Design the housing of a robot's foot. It hangs from the ankle, holds a floor switch and guides a moving sole. Six are needed.

Datum: the housing's underside, heights upward.
- The ankle fitting, 11 mm across, is bonded on top at 7.2 mm. Its spigot of 7.94 mm reaches down to 5.3 mm.
- The switch is bonded to the spigot's end, facing down. It is 6 x 6 mm and 3.5 mm deep, with terminals spanning 9 mm. Two 1 mm wires come to it from above, on opposite sides.
- The sole's flange is 26 mm across and 1.2 mm thick. On the floor it must seat at 3.7 mm and carry the leg; in the air it drops 1 mm on to a ring.
- That ring, 29.44 mm across and 1.5 mm thick, is bonded in flush with the underside.
- The leg passes over the housing to the ankle's axis, which is level, central and 12.8 mm up. From 9 mm off that axis the leg is 8 mm round. At the ankle's limit it slopes 9.15 degrees down towards the housing's edge, and must not touch it.

The foot carries up to 6.1 N, on a dry floor, and may scrape sideways as it walks.

Everything inside is round and stepped, so the housing is turned from ABS rod, the crown first and the bores from below. ABS takes the bonded ring and fitting well.

Three bores do the work. The first, 29.5 mm and 1.5 mm deep, takes the ring. The second, 26.5 mm wide, ends at 3.7 mm and gives the sole's flange its seat. With the ring below, exactly 1 mm of travel is left. The third, 17 mm wide and 5.3 mm deep, clears the switch and its wires.

Outside it is 32 mm across, which leaves a 1.25 mm wall round the ring. A crowned top falls to a 3.7 mm rim, with no square upper edge to catch. The crown also clears the leg at the ankle's limit, by 0.25 mm; a flat top would foul it.

The roof is 1.9 mm thick and has an 8 mm hole for the spigot. Two 1.6 mm wire holes, 7.35 mm from the centre, pass just outside the ankle fitting. The seat carries 6.1 N on a broad ring, so stress is negligible.

CAD program (build123d, mm):

```python
"""Foot pad."""

from build123d import *

SIDES = (-1, 1)
LEAD_IN = 0.3
FOOT_D, FOOT_RIM, FOOT_H, PAD_Z = 32, 3.7, 7.2, 1.2
FOOT_POCKET, POCKET_DEPTH, FOOT_WIRE, FOOT_WIRE_AT = 17, 5.3, 1.6, (2.25, 7)
SOLE_FLANGE = 26
SOLE_FLANGE_T = 1.2
SOLE_TRAVEL = 1
RING_D = 29.5
RING_T = 1.5
CLEVIS_D = 11
CLEVIS_SPIGOT = 8
UP = (Align.CENTER, Align.CENTER, Align.MIN)
SOLE_H = PAD_Z + RING_T + SOLE_TRAVEL + SOLE_FLANGE_T  # as it stands, the sole's flange bears on the pad and the switch carries nothing
PAD_POCKETS = ((RING_D, RING_T), (SOLE_FLANGE + 0.5, SOLE_H - PAD_Z), (FOOT_POCKET, POCKET_DEPTH))
FOOT_CROWN = (FOOT_D - CLEVIS_D) / 2 - 1.5
FOOT_ARC = (FOOT_CROWN ** 2 + (FOOT_H - FOOT_RIM) ** 2) / (2 * (FOOT_H - FOOT_RIM))

with BuildPart() as pad:
    with BuildSketch(Plane.XZ):
        with BuildLine():
            rim = Polyline((FOOT_D / 2 - FOOT_CROWN, FOOT_H), (0, FOOT_H), (0, 0), (FOOT_D / 2, 0), (FOOT_D / 2, FOOT_RIM))
            RadiusArc(rim @ 0, rim @ 1, FOOT_ARC)
        make_face()
    revolve(axis=Axis.Z)
    with Locations((0, 0, FOOT_H)):
        CounterSinkHole(CLEVIS_SPIGOT / 2, CLEVIS_SPIGOT / 2 + LEAD_IN, counter_sink_angle=90)
    for d, depth in PAD_POCKETS:
        Cylinder(d / 2, depth, align=UP, mode=Mode.SUBTRACT)
    with Locations(*[(side * FOOT_WIRE_AT[0], side * FOOT_WIRE_AT[1]) for side in SIDES]):
        Hole(FOOT_WIRE / 2)

result = pad.part
```
